This is the fixed core of a flat drone motor: it holds the bearings and the stator true to each other, with only 0.5 mm of air gap to the magnets outside. From the mounting plate upward, four M4 screws come through the plate on a 36 mm circle, round a 14 mm hole that must be sealed; two ball bearings of 8 x 16 x 5 mm sit at 0 to 5 mm and 10 to 15 mm, the upper one pushed up by a wave spring 15.8 mm across and 1 mm high when fitted; a stator with a 54 mm bore and a 2.9 mm wide key, in line with one of the screws, fills 8 to 16 mm, and its coils, which begin at 57.4 mm across, hang down to 5 mm. The rotor turns above 17 mm, pulls up with 42 N and reacts with 1.4 N m. Rain runs through the motor. A year takes 2,000.

An air gap of 0.5 mm leaves little for errors, so bearing and stator seats are turned, from aluminium 6061-T6 bar. The upper bearing's seat and the stator's are cut in the same chucking.

Thrust lifts the lower bearing, so its seat is a light press, 15.99 mm, under a lip with a 14 mm bore. The upper seat is 16.02 mm, in which the bearing slides and the spring can preload the pair. The lip's top, at 9 mm, is the spring's floor.

The stator sits on a 57 mm shoulder round a thin ring. A slot 3.1 mm wide takes its key: 1.4 N m at 27 mm is only 52 N, but glue alone might creep when hot.

Between ring and centre I mill all away but four spokes, 8 mm wide and 7 mm high, which hold the M4 threads. Water drains through these windows and out under the ring, because the foot is only 44 mm across and lifts the ring by 1.5 mm. A recess in the foot takes an O-ring round the plate's hole.

The part in build123d (millimetres):

```python
"""Motor base."""

from math import cos, radians, sin
from build123d import *

LEAD_IN = 0.5
NOTCH_W = 3.1
PRESS = 0.02  # here play, not interference: the ring's radius is this much under the stator's bore, for glue
EYE_RING_SEAT = (19.2, 0.8)
MOTOR_PCD = 36  # 4 x M4
BEARING_D = 16
BEARING_W = 5
SPACER_L = 5
BEARING_PRESS, BEARING_SLIP = 0.01, 0.02  # the lower bearing is pressed in and takes the thrust, the upper one slides
WAVE_GAP = 1
BASE_H, BASE_D, BASE_TUBE_D, BASE_RING_T, BASE_SHOULDER_D, BASE_SHOULDER_T, BASE_LIP_D = 16, 54, 21, 1.2, 57, 1.2, 14
BASE_FOOT_D, BASE_FOOT_H = 44, 1.5  # the windows drain under the ring
BASE_SPOKE_W, BASE_SPOKE_H, WINDOW_CORNER_R = 8, 7, 4
STACK_Z = 8
STACK_H = 8
UP = (Align.CENTER, Align.CENTER, Align.MIN)


def polar(radius, count, start=0):
    return [(radius * cos(radians(a)), radius * sin(radians(a))) for a in (start + 360 * k / count for k in range(count))]


MOTOR_SCREWS = polar(MOTOR_PCD / 2, 4)


def revolved(profile):
    """The closed outline [(radius, z), ...] turned about z."""
    with BuildPart() as part:
        with BuildSketch(Plane.XZ):
            Polygon(*profile, align=None)
        revolve(axis=Axis.Z)
    return part.part


def windows(inner_r, outer_r, spokes, spoke_w):
    """The openings between the spokes of a wheel."""
    with BuildSketch() as openings:
        Circle(outer_r)
        Circle(inner_r, mode=Mode.SUBTRACT)
        with PolarLocations(outer_r, spokes):
            Rectangle(2 * outer_r, spoke_w, mode=Mode.SUBTRACT)
        fillet(openings.vertices(), WINDOW_CORNER_R)
    return openings.sketch


BASE_POCKET = (BASE_TUBE_D / 2, BASE_D / 2 - BASE_RING_T)
BASE_WINDOWS = (BASE_POCKET[0] + 0.5, BASE_POCKET[1] - 0.5, len(MOTOR_SCREWS), BASE_SPOKE_W)


def base_outside():
    """From the foot to the top."""
    r, shoulder, low = BASE_D / 2, BASE_SHOULDER_D / 2, STACK_Z - BASE_SHOULDER_T
    return [(BASE_FOOT_D / 2, 0), (BASE_FOOT_D / 2, BASE_FOOT_H), (r, BASE_FOOT_H), (r, low), (shoulder, low), (shoulder, STACK_Z),
            (r - PRESS, STACK_Z), (r - PRESS, BASE_H - LEAD_IN), (r - LEAD_IN, BASE_H)]


def base_inside():
    """From the top to the foot."""
    slip, press, lip, land = (BEARING_D + BEARING_SLIP) / 2, (BEARING_D - BEARING_PRESS) / 2, BASE_LIP_D / 2, BEARING_W + SPACER_L - WAVE_GAP
    seat_r, seat_z = EYE_RING_SEAT[0] / 2, EYE_RING_SEAT[1]
    return [(slip + 0.3, BASE_H), (slip, BASE_H - 0.6), (slip, land), (lip, land), (lip, BEARING_W), (press, BEARING_W), (press, seat_z + 0.5), (press + 0.3, seat_z), (seat_r, seat_z), (seat_r, 0)]


with BuildPart() as base:
    add(revolved(base_outside() + base_inside()))
    with BuildSketch(Plane.XY.offset(BASE_SPOKE_H)):
        Circle(BASE_POCKET[1])
        Circle(BASE_POCKET[0], mode=Mode.SUBTRACT)
    extrude(amount=BASE_H, mode=Mode.SUBTRACT)
    extrude(windows(*BASE_WINDOWS), BASE_H, dir=(0, 0, 1), mode=Mode.SUBTRACT)
    with Locations(*MOTOR_SCREWS):
        Hole(2)  # M4
    with Locations((BASE_D / 2, 0, STACK_Z)):
        Box(4 * BASE_RING_T, NOTCH_W, STACK_H, align=UP, mode=Mode.SUBTRACT)  # for the stator's key

result = base.part
```
